This is the base of a treatment chair's seat cushion, with moulded foam on top and a stretched cover.

Datum: the cushion's centre, x forward.
- Cushion: 468 long, 580 wide, with 50 mm corners. The cover is 1 mm thick and is folded 17 mm under the edge.
- The board lies on two steel cross tubes, 50 mm wide, centred at x -208 and x 102.
- Four M6 screws come up through the tubes at x -200 and x 94, 215 mm either side of the middle.
- A patient's 2,000 N may rest on the front edge.
- The cushion must come off for re-covering. Disinfectant may creep under the cover.

Yearly need: 600.

The front edge overhangs the front tube by 106 mm. With all 2,000 N on it, the board bends with 212 Nm over its 578 mm width. Plywood 12 mm thick has 13,900 mm³ there and sees 15 MPa, which good plywood bears easily. It also holds staples, as a steel sheet would not.

The outline is the cushion's less 1 mm for the cover: 466 x 578 mm. Round the underside runs a rebate 17 mm wide and 1 mm deep. The folded cover fills it, so the board lies flat on the tubes instead of rocking on the fold.

The four holes are 8 mm, for M6 tee nuts pressed in from above before the foam is glued on. The screws can then be undone from below as often as needed. The nearest edge is 33 mm from their centres, so the prongs do not split the wood. The board is routed and varnished.

CAD program (FreeCAD, mm):

```python
"""Seat board."""

import FreeCAD as App
import Part
from FreeCAD import Vector

SKIN = 1
BOARD = 12
REBATE = 18
TEE_HOLE = 8
SEAT_X = 158
SEAT_PAD = (468, 580, 82, 50, 40)
SEAT_CROSS_X = (-50, 260)
SEAT_SCREW_Y = 215
SEAT_SCREWS = [(x + s * 8, y) for x, s in zip(SEAT_CROSS_X, (1, -1)) for y in (-SEAT_SCREW_Y, SEAT_SCREW_Y)]  # (x, y)


def plan(size, inset, z=0):
    """A pad's outline, from z up to the top of the board."""
    x, y, corner = size[0] - 2 * inset, size[1] - 2 * inset, size[3 - 1] if False else size[3]
    box = Part.makeBox(x, y, BOARD - z, Vector(-x / 2, -y / 2, z))
    return box.makeFillet(corner - inset, [e for e in box.Edges if e.BoundBox.ZLength > 1])


def about(points, x):
    return [(p - x, y) for p, y in points]


size = SEAT_PAD
points = about(SEAT_SCREWS, SEAT_X)

core = plan(size, REBATE)
board = plan(size, SKIN, SKIN)
holes = [Part.makeCylinder(TEE_HOLE / 2, BOARD, Vector(x, y, 0)) for x, y in points]

result = core.fuse(board).removeSplitter().cut(Part.makeCompound(holes))
Part.show(result)
```
